Inner half of a toy robot's left thigh. Datum: knee axis on the seam with the outer half; depth inward, y rearward, z up, in mm.

- Knee: an 8.2 mm bore in the boot's tongue, whose face is 10.5 deep. A 2.3 mm screw closes the joint on this axis, head on this side. The boot's shin reaches up to z = -5; a round scoop in it, 25.3 across, clears the knee from 13.9 deep.
- Hip, z = 40: a 14.2 mm bore in the pelvis, 16.5 to 18.9 deep. Behind it a lever must turn with the thigh: socket 13.7 round, 9.3 over flats, 19.05 to 22.45 deep, two 2.3 mm screws at 4.8 radius, turned 5°.
- A hardened 5 mm steel axle passes through the hip into the outer half.
- An 8.2 mm link sleeve crosses 13 in front of the hip and swings 14° each way.
- An arm rod, 2.6 thick and 0.4 to 3 deep, turns on the outer half's boss at (11.4, 46.3), which ends 4.1 deep, and leaves upward with two 1 mm wires.
- Loads: 0.45 N m at the hip; 90 N sideways on the boot, 100 below the hip.
- Above z = 14, stay within 17 depth, and above z = 25, beside the pelvis, within 16.4, except at the hip.
- 100,000 a year.

Nearly everything on this half points inward, so it is moulded in ABS and drawn straight from the seam, with 1.8 mm walls.

The hip grows out of it in steps: a 16.4 mm thrust ring, a 14 mm journal for the pelvis, then an end with two flats. A twist of 0.45 N m presses the flats with 450/6.7 = 67 N, or about 8 MPa. Two pilots in that end take the lever's screws, which also keep the thigh in the pelvis.

A sideways pull on the boot makes 90 x 100 = 9,000 N mm at the hip. I leave that to the steel axle, which it bends to 9,000/12.3 = 730 MPa, so the axle must be hardened. Its bore is 5.1 mm at the inner end and widens to 5.4 mm through a tube that ends almost at the seam; the outer half holds the axle there. Four small holes core out the thick hip.

The link's sleeve passes through a curved slot, and the slot's ends also limit the stride. Two slots in the crown let out the rod and the wires. At the knee an 8 mm journal holds the well for the screw's head, and a tube at the rod's boss takes a second screw.

The part in CadQuery (millimetres):

```python
"""Left thigh inner."""

import math
import cadquery as cq

OUT = (1, 0, 0)
IN = (-1, 0, 0)
REAR = (0, 1, 0)
UP = (0, 0, 1)
WALL = 1.8  # limbs
THIN_WALL = 1.6  # floors, seats and ribs
DRAFT = 0.7
PIN_DRAFT = 0.55
SHELL_DRAFT = 1.5
SHUT_OFF = 3  # an opening's edge leans so much where the halves of the mould meet along it
PILOT_D, SCREW_HOLE_D, WELL_D, BOSS_D, TUBE_D, NEST = 1.9, 2.6, 5.0, 5.0, 7.4, 1.0
LEG_X = 30
THIGH_LENGTH = 40
STRIDE_LIMIT = 14
LEAN = 5  # the torso leans forward about the hips
SHOULDER_Z = 56  # above the hips
LINK_SPACING = 13  # the levelling link stands so far in front of hip and knee
LINK_SLEEVE_D = 8.2
ROD_X = -1.7
ROD_THICKNESS = 2.6
PIN_D = 5
PIN_PLAY = 0.1
HIP_JOURNAL_D, HIP_THRUST_D, HIP_TUBE_D, HIP_TUBE_JOINT_X, HIP_SCREW_R = 14, 16.4, 7.9, -2.5, 4.8
DRIVE_D, DRIVE_FLATS, DRIVE_LENGTH = 13.6, 9.2, 3.4  # two-flat end of the hip
PELVIS_X, PELVIS_PLATE = 13.5, 2.4
ROD_PEG_R = 13
CRANK_R = 9.75
ROD_SLANT = math.degrees(math.asin((ROD_PEG_R + CRANK_R) / SHOULDER_Z))
# z, from, to, depth, fullness
THIGH = ((-4, -21.8, 24, 17.3, 6), (13, -21.6, 24, 17, 6), (28, -20.5, 22, 16, 6), (40, -20, 20, 16, 6),
         (49, -17.8, 17.8, 16, 6), (56, -12, 12, 15.7, 5.5), (59, -6.3, 6.3, 15.3, 5), (59.7, -3.5, 3.5, 15, 4.5))
THIGH_HEM = 0.8
THIGH_STEP, THIGH_STEP_X = (15, 29), 14.6  # the inner side steps in above the knee
THIGH_PANELS, THIGH_PANEL_X, PANEL_PROUD = ((1.2, 13), (19.5, 34)), 10.5, 0.8
KNEE_D = 24.5
KNEE_IN_X = 14.2
KNEE_OUT_X = 19.6
KNEE_JOURNAL_D = 8
TONGUE_X = 10.5


def tan(degrees):
    return math.tan(math.radians(degrees))


def polar(radius, degrees):
    return radius * math.cos(math.radians(degrees)), radius * math.sin(math.radians(degrees))


def grown(circles, by):
    return [(u, v, r + by) for u, v, r in circles]


def swung(circles, turn):
    return [(*polar(math.hypot(u, v), turn + math.degrees(math.atan2(v, u))), r) for u, v, r in circles]


def corners(width, height, radius, u=0.0, v=0.0):
    """The circles of a rounded rectangle."""
    a, b = width / 2 - radius, height / 2 - radius
    return [(u - a, v - b, radius), (u + a, v - b, radius), (u + a, v + b, radius), (u - a, v + b, radius)]


def band(x, circles):
    """The closed line that a band takes round the circles, counter-clockwise."""
    following = [*circles[1:], circles[0]]
    normals = []
    for (u0, v0, r0), (u1, v1, r1) in zip(circles, following):
        normals.append(math.atan2(v1 - v0, u1 - u0) - math.acos((r0 - r1) / math.hypot(u1 - u0, v1 - v0)))
    on = lambda c, a: (c[0] + c[2] * math.cos(a), c[1] + c[2] * math.sin(a))
    line = cq.Workplane("YZ", origin=(x, 0, 0)).moveTo(*on(circles[0], normals[-1]))
    for k, (circle, after) in enumerate(zip(circles, following)):
        start, end = normals[k - 1], normals[k]
        sweep = (end - start) % math.tau
        line = line.threePointArc(on(circle, start + sweep / 2), on(circle, end)).lineTo(*on(after, end))
    return line.close().val()


def prism(x, circles, length, draft=DRAFT):
    """That outline, extruded inwards (-x). It narrows by the draft, or widens if this is negative."""
    ends = [band(x, circles), band(x - length, grown(circles, -length * tan(draft)))]
    return cq.Workplane(obj=cq.Solid.makeLoft(ends, True))


def turned(at, way, points):
    """A half section (radius, height), revolved about the way from a point."""
    axis = cq.Vector(*way)
    across = axis.cross(cq.Vector(0.3, 0.5, 0.8)).normalized()
    plane = cq.Plane(at, across, across.cross(axis))
    return cq.Workplane(plane).polyline(points).close().revolve(360, (0, 0, 0), (0, 1, 0))


def peg(at, way, d, length, draft=DRAFT):
    return turned(at, way, [(0, 0), (d / 2, 0), (d / 2 - length * tan(draft), length), (0, length)])


def pilot(at, way, depth, lead=0.3):
    """A hole with a lead-in."""
    r = PILOT_D / 2
    return turned(at, way, [(0, -0.5), (r + lead, -0.5), (r + lead, 0), (r, lead), (r - depth * tan(PIN_DRAFT), depth), (0, depth)])


def tube(at, way, length):
    """The pillar round a screw's well, from the joint back to its wall. The mating boss nests in its tip."""
    return turned(at, way, [(0, 0), (BOSS_D / 2 + 0.05, 0), (BOSS_D / 2 + 0.25, -NEST), (TUBE_D / 2, -NEST),
                            (TUBE_D / 2 + length * tan(DRAFT), length), (0, length)])


def well(at, way, length, hole=SCREW_HOLE_D):
    """The screw's hole through the joint, and the well that its head lies in."""
    return turned(at, way, [(0, -0.5), (hole / 2, -0.5), (hole / 2, THIN_WALL), (WELL_D / 2, THIN_WALL), (WELL_D / 2 + length * tan(DRAFT), length), (0, length)])


def flatted(d, flats, corner, turn=0.0):
    """The circles of a round with two flats; its length lies along the turn."""
    v = flats / 2 - corner
    u = math.sqrt((d / 2 - corner) ** 2 - v ** 2) + 0.01
    return swung([(-u, -v, corner), (u, -v, corner), (0, 0, d / 2), (u, v, corner), (-u, v, corner), (0, 0, d / 2)], turn)


def spacing(a, b):
    return math.hypot(b[0] - a[0], max(abs(v - u) for u, v in zip(a[1:4], b[1:4])))


def running(lengths):
    """The running total of the lengths, from 0."""
    totals = [0]
    for length in lengths:
        totals.append(totals[-1] + length)
    return totals


def through(rows):
    """Closely spaced rows on curves that pass through the given ones and never overshoot them."""
    steps = [spacing(a, b) for a, b in zip(rows, rows[1:])]
    rates = [[(v - u) / h for u, v in zip(a, b)] for a, b, h in zip(rows, rows[1:], steps)]
    slopes = [rates[0], *([2 * p * q / (p + q) if p * q > 0 else 0 for p, q in zip(a, b)] for a, b in zip(rates, rates[1:])), rates[-1]]
    fine = []
    for k, h in enumerate(steps):
        count = math.ceil(h / 0.3)
        for t in (i / count for i in range(count)):
            fine.append([(1 + 2 * t) * (1 - t) ** 2 * a + t * (1 - t) ** 2 * h * p + t * t * (3 - 2 * t) * b + t * t * (t - 1) * h * q
                         for a, b, p, q in zip(rows[k], rows[k + 1], slopes[k], slopes[k + 1])])
    return [*fine, list(rows[-1])]


def between(rows, column, value):
    """The row at which that rising column has the value."""
    k = min(max(sum(r[column] <= value for r in rows), 1), len(rows) - 1)
    a, b = rows[k - 1], rows[k]
    t = min(max((value - a[column]) / (b[column] - a[column]), 0), 1)
    return [u + (v - u) * t for u, v in zip(a, b)]


def inset(fine, wall):
    """The rows of the surface that lies one wall further in (further out, if the wall is negative)."""
    reach, way = abs(wall), math.copysign(1, wall)
    z0, z1 = fine[0][0], fine[-1][0]
    rows = []
    for row in fine:
        z = z0 + wall + (row[0] - z0) * (z1 - z0 - 2 * wall) / (z1 - z0)
        ring = [(between(fine, 0, z + reach * math.sin(a)), reach * math.cos(a)) for a in (math.pi * k / 32 for k in range(-16, 17))]
        edge = lambda column, sign: sign * way * min(way * sign * r[column] - gap for r, gap in ring)
        rows.append([z, edge(1, -1), edge(2, 1), max(edge(3, 1), 0.5), ring[16][0][4]])
    return rows


def arch(middle, across, rise, fullness, past):
    """Half an outline that stands on the parting: fullness 2 is an ellipse, 6 nearly square. It leans in by its draft."""
    turns = [k * math.pi / 400 for k in range(401)]
    highs = [abs(math.sin(t)) ** (2 / fullness) if 0 < k < 400 else 0 for k, t in enumerate(turns)]
    lean = min(tan(SHELL_DRAFT) * rise.Length / across.Length, 0.5)
    under = rise.normalized() * past
    fine = [middle - under * (1 - h) + rise * h + across * ((1 - lean * h) * math.copysign(abs(math.cos(t)) ** (2 / fullness), math.cos(t)))
            for t, h in zip(turns, highs)]
    run = running((b - a).Length for a, b in zip(fine, fine[1:]))
    points = [fine[0]]
    for k in range(1, 16):
        s = run[-1] * k / 16
        i = sum(r <= s for r in run) - 1
        points.append(fine[i] + (fine[i + 1] - fine[i]) * ((s - run[i]) / (run[i + 1] - run[i])))
    points.append(fine[-1])
    ways = [((rise + under) * way - across * lean).normalized() * (run[-1] / 16) for way in (1, -1)]
    curve = cq.Edge.makeSpline(points, tangents=ways, parameters=list(range(17)), scale=False)
    return cq.Wire.assembleEdges([curve, cq.Edge.makeLine(points[-1], points[0])])


def skin(wall=0.0, past=0.0):
    """The inner half of the thigh's smooth body, lofted up Z through its rows. It stands on the parting, x = 0.
    wall: the surface so far inside. past: it runs on so far beyond the parting."""
    fine = through(THIGH)
    if wall:
        fine = inset(fine, wall)
    run = running(spacing(a, b) for a, b in zip(fine, fine[1:]))
    fine = [[*row, s] for row, s in zip(fine, run)]
    count = min(3 * len(THIGH), 30)
    even = [between(fine, 5, run[-1] * k / (count - 1)) for k in range(count)]
    side = cq.Vector(*REAR)
    wires = []
    for z, start, end, depth, fullness, _ in even:
        share = (z - even[0][0]) / (even[-1][0] - even[0][0])
        rise = (cq.Vector(*IN) + cq.Vector(*UP) * (tan(1) * ((1 - share) ** 3 - share ** 3))) * depth
        wires.append(arch(side * ((start + end) / 2) + cq.Vector(0, 0, z), side * ((end - start) / 2), rise, fullness, past))
    return cq.Workplane(obj=cq.Solid.makeLoft(wires))


def room(wall):
    return skin(wall, 1.0)


HIP_LEVER_X = PELVIS_X - PELVIS_PLATE - 0.15
ROD_PEG = (polar(ROD_PEG_R, ROD_SLANT + LEAN)[0], THIGH_LENGTH + polar(ROD_PEG_R, ROD_SLANT + LEAN)[1])
ROD_JOINT_X = ROD_X - ROD_THICKNESS / 2 - 0.1 - NEST
HIP = (0, 0, THIGH_LENGTH)
KNEE = (0, 0, 0)


def thigh_half():
    face = KNEE_OUT_X + 1
    edge = [(KNEE_D / 2 - 0.2, face - 2.8), (8.2, face), (6.6, face), (6.3, face - 0.5), (5.6, face - 0.5), (5.3, face)]
    thigh = skin()
    proud = room(-PANEL_PROUD)
    for low, high in THIGH_PANELS:
        pad = prism(0, corners(15, high - low, 0.8, -22, (low + high) / 2), THIGH_PANEL_X, 1)
        thigh = thigh.union(pad.intersect(proud))
    below_hem = prism(2, corners(80, 30, 1, 0, THIGH_HEM - 15), 30, -1)
    thigh = thigh.cut(room(WALL)).cut(below_hem)
    thigh = thigh.union(turned(KNEE, IN, [(0, KNEE_IN_X), (KNEE_D / 2, KNEE_IN_X), *edge, (0, face)]))
    thigh = thigh.cut(turned(KNEE, IN, [(0, KNEE_IN_X - 1), (KNEE_D / 2 - 1.7, KNEE_IN_X - 1), (KNEE_D / 2 - 1.9, face - 3.6), (7.6, face - 1.9), (0, face - 1.9)]))
    # the knee's journal
    thigh = thigh.union(turned(KNEE, IN, [(0, 0), (KNEE_JOURNAL_D / 2 - 0.4, 0), (KNEE_JOURNAL_D / 2 - 0.1, 0.3), (KNEE_JOURNAL_D / 2 + 0.02, TONGUE_X + 0.15),
                                          (KNEE_JOURNAL_D / 2 + 1.1, TONGUE_X + 0.15), (KNEE_JOURNAL_D / 2 + 1.2, face - 1), (0, face - 1)]))
    return thigh.cut(well(KNEE, IN, face + 1))


def thigh_slots():
    """In the thigh's crown, for the arm rod and for the motor's wires; in its inner wall, for the link's sleeve, whose ends limit the stride."""
    sleeve = [(y, THIGH_LENGTH + z, LINK_SLEEVE_D / 2 + 0.18) for y, z in (polar(LINK_SPACING, 180 + k * (STRIDE_LIMIT - 0.8)) for k in (-1, 0, 1))]
    return [prism(1, [(-1, 54, 0.65), (10.6, 51.5, 0.65), (17, 58, 0.65), (17, 64, 0.65), (-1, 64, 0.65)], 1.3 - ROD_X + ROD_THICKNESS / 2, SHUT_OFF),
            prism(1, corners(5.6, 10.6, 0.8, -2.8, 59), 8, SHUT_OFF), prism(-3, sleeve, 14, PIN_DRAFT)]


def thigh_step(more=0.0):
    """The step in the inner side; with more, the wall behind it."""
    low, high = THIGH_STEP
    return prism(more - THIGH_STEP_X, corners(70, high - low + 1.8 * more, 0.8, 0, (low + high) / 2), 6, -2)


HIP_END_X = HIP_LEVER_X - DRIVE_LENGTH - LEG_X


def hip_screws():
    return [(y, THIGH_LENGTH + z) for y, z in (polar(HIP_SCREW_R, LEAN + turn) for turn in (0, 180))]


def make_left_thigh_inner():
    thrust, journal, ring, axle = LEG_X - PELVIS_X - 0.1, LEG_X - HIP_LEVER_X - 0.05, HIP_THRUST_D / 2, (PIN_D + PIN_PLAY) / 2
    thigh = thigh_half()
    # the step's wall and the screw's pillar end in the wall that they stand on
    inside = room(0.9)
    for feature in (thigh_step(1.7), tube((ROD_JOINT_X, *ROD_PEG), IN, 14)):
        thigh = thigh.union(feature.intersect(inside))
    thigh = thigh.cut(thigh_step())
    # the hip's journal and two-flat end, and the tube that leads its axle to the outer half
    thigh = thigh.union(turned(HIP, IN, [(0, 15), (ring + 0.1, 15), (ring, thrust), (HIP_JOURNAL_D / 2, thrust), (HIP_JOURNAL_D / 2, journal - 0.15),
                                         (HIP_JOURNAL_D / 2 - 0.15, journal), (0, journal)]))
    two_flats = prism(0.5 - journal, grown(flatted(DRIVE_D, DRIVE_FLATS, 0.5, LEAN), 0.02), -HIP_END_X - journal + 0.5)
    thigh = thigh.union(two_flats.translate(HIP))
    thigh = thigh.union(peg((HIP_TUBE_JOINT_X - 0.2, 0, THIGH_LENGTH), IN, HIP_TUBE_D, 12.5, -DRAFT))
    thigh = thigh.cut(turned(HIP, IN, [(0, 0), (axle + journal * tan(PIN_DRAFT), 0), (axle, journal), (axle, -HIP_END_X - 0.4),
                                       (axle + 0.4, -HIP_END_X), (0, 1 - HIP_END_X)]))
    for turn in (70, 115, 250, 295):
        y, z = polar(5.1, turn)
        thigh = thigh.cut(peg((-13.5, y, THIGH_LENGTH + z), IN, 1.6, 4.2))
    for y, z in hip_screws():
        thigh = thigh.cut(pilot((HIP_END_X, y, z), OUT, 6.3))
    thigh = thigh.cut(well((ROD_JOINT_X, *ROD_PEG), IN, 14))
    for slot in thigh_slots():
        thigh = thigh.cut(slot)
    return thigh


result = make_left_thigh_inner()
```
